Four service openings in a generator's cabinet share one cover plate, so we need 12,000 a year. Each opening is 274 × 203 mm with 15 mm corners, in flat sheet; three are in walls and one is in the deck under the lid.

Foam tape 8 mm wide is glued to the plate's inner face and must bear on the sheet all round the opening. Squeezed, it pushes outward with up to 115 N. A hooked tongue, welded to the plate by others, holds one short end. A quarter-turn lock holds the other: its barrel is 16 mm in diameter with two flats 14 mm apart, and it sits on the long centreline, 12 mm inside the opening's edge. The barrel must not turn when the lock is worked. Two stiffening ribs, also welded on by others, run along the long sides just inside the opening.

Rain and hand use; no sharp corners, please.

Tongue and ribs are separate, so the plate itself can stay flat: 1.2 mm DC01, laser-cut, spot-welded to its fittings and then powder-coated. There is nothing to fold, which suits 12,000 a year.

It overlaps the opening by 10 mm on every side, making 294 × 223 mm. The 8 mm tape then has 1 mm to spare at the plate's edge and 1 mm at the opening. The corners are 25 mm, the opening's 15 plus the overlap, so the lap stays even all the way round.

The ribs take the bending from the tape's 115 N, so I don't thicken the sheet. The lock's hole is 16.5 mm with flats 14.5 mm apart. That 0.5 mm of play allows for the coating, while the flats stop the barrel from turning.

The part in CadQuery (millimetres):

```python
"""Hatch."""

import cadquery as cq

T = 1.2
HATCH_L = 294
HATCH_W = 223
HATCH_R = 25
LOCK_X = 125
PLAY = 0.5  # across the lock's hole: covers the cut and the coat

hatch = cq.Workplane("XY").rect(HATCH_L, HATCH_W).extrude(T).edges("|Z").fillet(HATCH_R)

# two flats keep the lock from turning
lock_hole = (
    cq.Workplane("XY")
    .center(LOCK_X, 0)
    .circle((16 + PLAY) / 2)
    .extrude(T)
    .intersect(cq.Workplane("XY").center(LOCK_X, 0).rect(17, 14 + PLAY).extrude(T))
)

result = hatch.cut(lock_hole)
```
